- Carries the steel grating tube of a hand-cranked grater, and lets the shreds out at one end.
- Datum: mid-length of the barrel, x toward the outlet.
- Barrel: end faces at x = ±38.5, mouths 43.8 mm with 0.3 mm chamfers, narrowing to 43.0 mm inside. End float 0.6 mm in all; the crank's disc faces the other end at x -38.8.
- Tube: 40 mm outside, 0.3 mm thick, x -32.6 to 36.5; teeth reach radius 20.7 mm. At the outlet end two opposite notches, 2 mm wide and 5 mm deep; at the other end sixteen, 2.5 x 1.5 mm.
- Crank: shoulder seats at x -33.6. Stub 10.5 mm long with a two-start right-hand thread, 20 mm over 16.6 mm, lead 8 mm. Two ribs, from radius 12.1 to 20.4 mm, end at x -34.1 and should drive 4 degrees after seating.
- 3 N m in a jam; 100 N across the drum.
- The cook grips the outlet end to unscrew the crank.
- Food contact, hot washing; 100,000 a year.

Shreds must fall through the tube and out, so the frame is as open as it can be: an outlet ring, two stringers 5 mm wide and an end plate with a threaded hub. It is one copolyester moulding. The bore is 34.2 mm at the inner end of the stepped mouth.

The seat is 0.08 mm larger than the tube's inside, which leaves no crevice for food. Two keys fit the outlet notches. At the other end, a lip is heat-staked over the steel and into its sixteen notches, and passes on the torque.

A 43.3 mm journal runs in the barrel. The tube ends so near the ring that only 1.5 mm of it bears. The ring is 50 mm across, with twelve ribs for wet fingers.

The hub's thread ridges span 170 degrees each, so they draw from straight cores. Two dogs, 3 mm high, take over from the thread in a jam. If they took all 3 N m, their roots would see 18 MPa.

The part in FreeCAD (millimetres):

```python
"""Drum frame."""

import math
import FreeCAD as App
import Part
from FreeCAD import Vector

WALL, DRAFT, EDGE = 2.4, 2, 0.8
FAR = 80  # beyond any piece
BARREL_X = 38.5
BORE_DRAFT = 0.6
END_GAP = 0.3
JOURNAL_R = 21.65
SHEET_T, SHEET_R, SHEET_X, SEAM = 0.3, 20, (-32.6, 36.5), 0.1
KEY_W, KEY_X, KEY_H, KEY_PLAY = 2, 32.5, 0.5, 0.1  # one on each stringer
NOTCHES, NOTCH_W, NOTCH_L = 16, 2.5, 1.5  # the hub's rim is staked into them and drives the sheet
MID_R = SHEET_R - SHEET_T / 2
RING_R, RING_X, RING_ROUND = 25, 44, 4
OUTLET = (RING_X, 18.2), (42, 18.1), (42, 17.7), (40, 17.6), (40, 17.2), (34, 17.1)  # along, radius: the mouth narrows in two steps
RIBS, RIB_W, RIB_H, RIB_ROUND = 12, 3.4, 0.5, 2.5  # they stand highest on the ring's shoulder, and run out in its face
STRINGER_W, WINDOW_X = 5, (-29.6, 35.2)  # windows and sheet stop short of the ring, and leave a journal behind it
SEAT_R = SHEET_R - SHEET_T + 0.04  # pressed into the sheet, so that no crevice is left
HUB_X, HUB_L, BEAD_R, BEAD_L = -33.6, 10.5, 20.7, 2.8  # the staked rim covers the sheet's edge and leads the teeth into the barrel
THREAD_R, THREAD_DEPTH, THREAD_PLAY, LEAD, CREST, FLANK = 10, 1.7, 0.2, 8, 0.9, 30  # right-handed, two starts
NUT_X, NUT_ANGLE = HUB_X + 1.2, 170  # an unscrewing core would give the nut longer ridges; these draw from straight cores
RUN_IN = 60
DOG_R = (13.3, 17)
DOG_T = 4
DOG_H = 3
FACE_X = BARREL_X + END_GAP  # ring and crank face the barrel here


def tan(degrees):
    return math.tan(math.radians(degrees))


def polygon(points):
    """A closed wire through the points."""
    return Part.Wire([Part.makeLine(a, b) for a, b in zip(points, points[1:] + points[:1])])


def turned(*outline):
    """A body of revolution about x, from (x, radius) corners."""
    face = Part.Face(polygon([Vector(x, r, 0) for x, r in outline]))
    return face.revolve(Vector(0, 0, 0), Vector(1, 0, 0), 360)


def prism(outline, y, depth):
    """A prism from (x, z) corners, that runs from y toward -y."""
    face = Part.Face(polygon([Vector(x, y, z) for x, z in outline]))
    return face.extrude(Vector(0, -depth, 0))


def slot(x, y, length, width, depth):
    """A prism with round ends, centred on x, that runs from y toward -y."""
    r = width / 2
    x1, x2 = x - length / 2 + r, x + length / 2 - r
    a, b, c, d = Vector(x1, y, -r), Vector(x2, y, -r), Vector(x2, y, r), Vector(x1, y, r)
    wire = Part.Wire([
        Part.makeLine(a, b),
        Part.Arc(b, Vector(x2 + r, y, 0), c).toShape(),
        Part.makeLine(c, d),
        Part.Arc(d, Vector(x1 - r, y, 0), a).toShape(),
    ])
    return Part.Face(wire).extrude(Vector(0, -depth, 0))


def about_x(body, angle):
    return body.rotated(Vector(0, 0, 0), Vector(1, 0, 0), angle)


def plain_sheet():
    """The tube without its teeth: keyed at the outlet, notched at the hub."""
    inner_r = SHEET_R - SHEET_T
    sheet = turned((SHEET_X[0], inner_r), (SHEET_X[1], inner_r), (SHEET_X[1], SHEET_R), (SHEET_X[0], SHEET_R))
    sheet = sheet.cut(Part.makeBox(2 * FAR, FAR, SEAM, Vector(-FAR, 0, -SEAM / 2)))  # laser-welded butt seam
    sheet = sheet.cut(slot(SHEET_X[1], FAR, 2 * (SHEET_X[1] - KEY_X) + KEY_W, KEY_W, 2 * FAR))
    notch = Part.makeBox(2 * NOTCH_L, 1, NOTCH_W, Vector(SHEET_X[0] - NOTCH_L, MID_R - 0.5, -NOTCH_W / 2))
    for k in range(NOTCHES):
        sheet = sheet.cut(about_x(notch, 360 * (k + 0.5) / NOTCHES))
    return sheet


def coil(section, x, start, end):
    """section(angle), as (radius, along), lofted right-handed about the x axis. At angle 0 it lies toward +y at x."""
    steps = round((end - start) / 10)
    wires = []
    for angle in (start + (end - start) * k / steps for k in range(steps + 1)):
        c, s = math.cos(math.radians(angle)), math.sin(math.radians(angle))
        wires.append(polygon([Vector(x + LEAD * angle / 360 + along, r * c, r * s) for r, along in section(angle)]))
    return Part.makeLoft(wires, True, False, False, 8)


def ridge(root_r, height, run):
    """The section of a thread, run degrees from its beginning."""
    height *= 0.1 + 0.9 * math.sin(min(run / RUN_IN, 1) * math.pi / 2)
    foot = CREST / 2 + abs(height) * tan(FLANK)
    return (root_r, -foot), (root_r + height, -CREST / 2), (root_r + height, CREST / 2), (root_r, foot)


def dogs(root_x, tip_x, radii, thickness):
    """Two lugs that stand along x. Their driving faces lie in z = 0 at the hub's face."""
    face = [(x, (HUB_X - x) * tan(BORE_DRAFT)) for x in (root_x, tip_x)]
    dog = prism([*face, (tip_x, 0.9 * thickness), (root_x, thickness)], radii[1], radii[1] - radii[0])
    return [dog, about_x(dog, 180)]


def drum_bore(end):
    """(x, radius) of the frame's inside, from the mouth to x = end."""
    x, r = OUTLET[-1]
    return *OUTLET, (end, r - (x - end) * tan(BORE_DRAFT))


def plain_frame():
    """The drum's frame without the rim of its hub."""
    nut_r, floor, hub_end = THREAD_R + THREAD_PLAY, HUB_X + WALL, HUB_X + HUB_L

    rib = Part.makeBox(
        RING_X - FACE_X - 0.1, RING_ROUND + RIB_H, RIB_W, Vector(FACE_X, RING_R - RING_ROUND, -RIB_W / 2)
    )
    corner = [e for e in rib.Edges if e.CenterOfMass.x > RING_X - 0.2 and e.CenterOfMass.y > RING_R]
    rib = rib.makeFillet(RIB_ROUND, corner)
    rib = rib.makeFillet(RIB_W / 2 - 0.1, [e for e in rib.Edges if isinstance(e.Curve, Part.Circle)])

    flare = nut_r + HUB_L * tan(BORE_DRAFT)  # the bore is drafted to both sides of the ridge
    nut = (
        coil(lambda a: ((flare, -HUB_L), (nut_r, 0), (flare, HUB_L), (nut_r + 1, HUB_L), (nut_r + 1, -HUB_L)), NUT_X, -1, NUT_ANGLE + 1)
        .common(Part.makeCylinder(SEAT_R, HUB_L, Vector(HUB_X, 0, 0), Vector(1, 0, 0)))
        .fuse(coil(lambda a: ridge(nut_r + 0.1, -THREAD_DEPTH - 0.1, a), NUT_X, 0, NUT_ANGLE))
    )

    key = slot(
        (KEY_X + SHEET_X[1]) / 2 + KEY_PLAY,
        -(SEAT_R - WALL / 2),
        SHEET_X[1] - KEY_X + KEY_W - 2 * KEY_PLAY,
        KEY_W - 2 * KEY_PLAY,
        WALL / 2 + KEY_H,
    )

    frame = turned(
        (HUB_X, nut_r + 2), (HUB_X, SEAT_R), (SHEET_X[1], SEAT_R), (SHEET_X[1], JOURNAL_R - 0.2), (SHEET_X[1] + 0.2, JOURNAL_R), (FACE_X, JOURNAL_R),
        (FACE_X, RING_R), (RING_X, RING_R), *drum_bore(floor), (floor, nut_r + 2),
    )
    # the outer and the inner edge of the ring's face
    for pick, radius in ((max, RING_ROUND), (min, EDGE / 2)):
        circles = [
            e for e in frame.Edges
            if isinstance(e.Curve, Part.Circle) and abs(e.Curve.Center.x - RING_X) < 0.001
        ]
        frame = frame.makeFillet(radius, [pick(circles, key=lambda e: e.Curve.Radius)])

    # two windows leave two stringers
    slope = SEAT_R * tan(DRAFT / 2)
    window = prism(
        [
            (WINDOW_X[0] + slope, STRINGER_W / 2), (WINDOW_X[1] - slope, STRINGER_W / 2),
            (WINDOW_X[1], SEAT_R + 1), (WINDOW_X[0], SEAT_R + 1),
        ],
        FAR,
        2 * FAR,
    )
    frame = frame.cut(window).cut(about_x(window, 180))

    frame = frame.fuse(
        turned((HUB_X, nut_r + 0.2), (HUB_X, nut_r + WALL), (floor, nut_r + WALL + 0.7), (floor + 0.6, nut_r + WALL + 0.1), (hub_end, nut_r + WALL), (hub_end, nut_r + 0.3))
    )
    for a in (0, 180):
        for feature in (key, nut):
            frame = frame.fuse(about_x(feature, a))
    for k in range(RIBS):
        frame = frame.fuse(about_x(rib, 360 * k / RIBS))
    for dog in dogs(HUB_X, HUB_X - DOG_H, DOG_R, DOG_T):
        frame = frame.fuse(dog)
    return frame


def staked_rim():
    """The hub's rim, hot-rolled over the edge of the sheet and into its notches."""
    end = HUB_X + BEAD_L
    rim = turned((HUB_X, SEAT_R), (end - 1.3, BEAD_R), (end - 0.4, BEAD_R), (end, BEAD_R - 0.4), (end, SEAT_R))
    return rim.cut(plain_sheet())


def make_drum_frame():
    return plain_frame().fuse(staked_rim()).removeSplitter()


result = make_drum_frame()
Part.show(result)
```
